A pivot pin for the moving jaw of locking clamp pliers; a second one pins the fixed jaw to the same frame.

Measured from the outer face of the near cheek:
- 0 to 2.5 mm: near cheek, hole 6.7 mm.
- 2.5 to 8.7 mm: space for a 6 mm jaw, hole 6.7 mm.
- 8.7 to 11.2 mm: far cheek, hole 5.6 mm.

The pin carries 8.6 kN from the jaw, shared by the cheeks. The jaw must still swing freely after the pin has been fixed for good at the bench, with no gauge or adjustment. Nothing sharp may stand out, since the hand closes near it. It works greased, in damp and grit. The tools need 200,000 pins a year.

Fixing the pin for good must not squeeze the cheeks onto the jaw. So the shank has a shoulder: 6.5 mm in diameter for 8.7 mm, then a 5.5 mm tail through the far cheek. The shoulder seats on that cheek's inner face and holds the full 6.2 mm gap while the tail is spun over.

The tail is the weakest section in shear: 4.3 kN / 23.8 mm² = 180 MPa. Bending across the jaw is the harder case, at an estimated 450 MPa, still to be tested.

The pin is cold headed from 23MnB4. This steel upsets without cracking, and extruding the shank strengthens it. It is plated before assembly.

Both ends finish as low domes, 8.75 mm across and 3 mm high, which cover the holes and leave no edge for the hand.

The part in CadQuery (millimetres):

```python
"""Frame rivet."""

import cadquery as cq

JAW_T = 6
FRAME_T = 2.5
CHEEK_PLAY = 0.1
PIVOT_D = 6.5
TAIL_D = 5.5
HEAD_SIZE, HEAD_R, HEAD_H = 5, 0.875, 0.6  # the shoulder rivets have the heads of DIN 660 size 5; radius and height are shares of the size
CHEEK = JAW_T / 2 + CHEEK_PLAY + FRAME_T


def shouldered(grip, wall):
    """The shoulder keeps the fork open while the tail is spun over the far wall."""
    return [(PIVOT_D / 2, 0), (PIVOT_D / 2, wall - grip), (TAIL_D / 2, wall - grip), (TAIL_D / 2, -grip)]


shank = shouldered(2 * CHEEK, FRAME_T)
size = HEAD_SIZE

rim, high, grip = HEAD_R * size, HEAD_H * size, -shank[-1][1]
dome_r = (rim**2 + high**2) / (2 * high)

result = (
    cq.Workplane("XZ")
    .moveTo(0, high)
    .radiusArc((rim, 0), dome_r)
    .polyline([*shank, (rim, -grip)], includeCurrent=True)
    .radiusArc((0, -grip - high), dome_r)
    .close()
    .revolve(360, (0, 0, 0), (0, 1, 0))
)
```
